This panel closes the rounded rear of a mower's hood and carries its controls. Datum is the axis of the rounding.

- The side sheets are 806 mm apart. Their edges run straight, sloping 10.8° down to the rear, then round the axis at radius 125 mm for 112°, then straight again, down and forward. Bars 14 mm high lie on the panel's top flat and finish flush with those edges. Four tapped lugs, welded inside the panel's rounding, take screws from the side sheets.
- The lid starts 121 mm forward of the axis, measured along the top flat. Its two hinges, 4 N m each, are screwed through this panel into a tapped bar, 22 × 5 mm, which is welded under it.
- On top: two 22 mm switches, one an emergency stop that gets slapped, and an aerial.
- Below: a meter with a 27 × 46 mm body, and air outlets.
- Two batteries, together 330 mm wide, leave rearward behind a separate door. Their tops are 40 mm below the axis.
- Rain and dust. 200 a year.

One sheet of 2 mm DC01 does it all, since this steel rolls well. Every opening is laser-cut in the flat, and the sheet is then rolled between its two flats.

The outer radius is 111 mm: 125 less the 14 mm bars. The top flat runs 118 mm forward, 3 mm short of the lid, and the lower flat is 100 mm long. At 805 mm the panel has 0.5 mm of room at each side.

The battery opening is 350 mm wide, 20 more than the batteries. It starts 23 mm below the axis, above their tops, and runs out through the lower edge, so there is no sill to lift them over. Nuts beside it hold the door.

Stop button, aerial and key stand on the top flat, where a hand reaches them from behind. The lower flat has the meter and ten slots of 60 × 8 mm for air. They face down and to the rear, away from rain. The sheet is powder-coated.

CAD program (CadQuery, mm):

```python
"""Tail. Drawn about the axis of the rounding, with x forward along the top flat and z square to it; on the mower x rises 10.8 degrees. It carries the switches above, and the door, meter and vents below."""

from math import cos, radians, sin
import cadquery as cq

SIDES = (-1, 1)  # right, left
CHEEK_Y = 403
SHEET = 2
TAIL_R, TAIL_END, TAIL_DROP = 125, 213, 100
REAR_SLOPE = 10.8
HOOD_RAIL_W = 28
HOOD_RAIL_H = 14
HOOD_RAIL_Y, PANEL_HALF = CHEEK_Y - HOOD_RAIL_W / 2, CHEEK_Y - 0.5
TAIL_LEVEL = TAIL_R - HOOD_RAIL_H
TAIL_SCREWS = (25, 95)
HINGE_U = 119.5
HINGE_Y = 302
HINGE_SCREW_U, HINGE_SCREW_PITCH = 18, 28
STOP_AT, ANTENNA_AT, KEY_AT = (40, 0), (50, -129), (24, -342)
DOOR_HALF, DOOR_TOP, DOOR_LAP, DOOR_SCREW_PITCH, METER_Y = 175, 192, 22, 70, -235  # the batteries come out through it
CLINCH = {4: (7.9, 2, 5.4), 5: (8.7, 2, 6.4), 6: (11, 4, 8.7)}
CLEAR = {3: 3.4, 4: 4.5, 5: 5.5, 6: 6.6, 8: 9, 10: 11, 12: 13, 16: 17}


def polar(r, angle, centre=(0, 0)):
    return centre[0] + r * cos(radians(angle)), centre[1] + r * sin(radians(angle))


def sector(inner, outer, start, end):
    middle = (start + end) / 2
    return (
        cq.Workplane("XZ")
        .moveTo(*polar(inner, start))
        .threePointArc(polar(inner, middle), polar(inner, end))
        .lineTo(*polar(outer, end))
        .threePointArc(polar(outer, middle), polar(outer, start))
        .close()
    )


HINGE_SCREW_YS = [s * HINGE_Y + t * HINGE_SCREW_PITCH / 2 for s in SIDES for t in SIDES]


def hinge_screws(way):
    return [(HINGE_U + way * HINGE_SCREW_U, y) for y in HINGE_SCREW_YS]


TAIL_TURN = TAIL_END - REAR_SLOPE
DOOR_SCREWS = [(s * DOOR_SCREW_PITCH / 2, t * (DOOR_HALF + DOOR_LAP / 2)) for s in SIDES for t in SIDES]

# The bent sheet: top flat, rounding and drop
inside = TAIL_LEVEL - SHEET
bend = (90 + TAIL_TURN) / 2
end, inside_end = polar(TAIL_LEVEL, TAIL_TURN), polar(inside, TAIL_TURN)
part = (
    cq.Workplane("XZ")
    .moveTo(HINGE_U - 1.5, TAIL_LEVEL)
    .lineTo(0, TAIL_LEVEL)
    .threePointArc(polar(TAIL_LEVEL, bend), end)
    .lineTo(*polar(TAIL_DROP, TAIL_TURN + 90, end))
    .lineTo(*polar(TAIL_DROP, TAIL_TURN + 90, inside_end))
    .lineTo(*inside_end)
    .threePointArc(polar(inside, bend), (0, inside))
    .lineTo(HINGE_U - 1.5, inside)
    .close()
    .extrude(PANEL_HALF, both=True)
)

# Door opening
part = part.cut(
    sector(TAIL_LEVEL / 2, 2 * TAIL_LEVEL, DOOR_TOP - REAR_SLOPE, 270).extrude(DOOR_HALF, both=True)
)

# Switches, antenna and screws in the top flat
top_holes = (
    cq.Workplane("XY", origin=(0, 0, TAIL_LEVEL))
    .pushPoints([STOP_AT, KEY_AT])
    .circle(11.15)
    .pushPoints([ANTENNA_AT])
    .circle(3.25)
    .pushPoints(hinge_screws(-1))
    .circle(CLEAR[5] / 2)
    .pushPoints([(u, s * HOOD_RAIL_Y) for s in SIDES for u in TAIL_SCREWS])
    .circle(CLINCH[5][2] / 2)
    .extrude(-SHEET)
)
part = part.cut(top_holes)

# Meter, vents and door screws in the drop
drop_x, drop_z = polar(TAIL_DROP / 2, TAIL_TURN + 90, end)
up_x, up_z = polar(1, TAIL_TURN - 90)
out_x, out_z = polar(1, TAIL_TURN)
under_tail = cq.Plane(origin=(drop_x, 0, drop_z), xDir=(up_x, 0, up_z), normal=(out_x, 0, out_z))
drop_holes = (
    cq.Workplane(under_tail)
    .pushPoints([(0, METER_Y)])
    .rect(27, 46)
    .pushPoints([(0, s * y) for s in SIDES for y in range(280, 361, 20)])
    .slot2D(60, 8)
    .pushPoints(DOOR_SCREWS)
    .circle(CLINCH[5][2] / 2)
    .extrude(-SHEET)
)
part = part.cut(drop_holes)

result = part
```
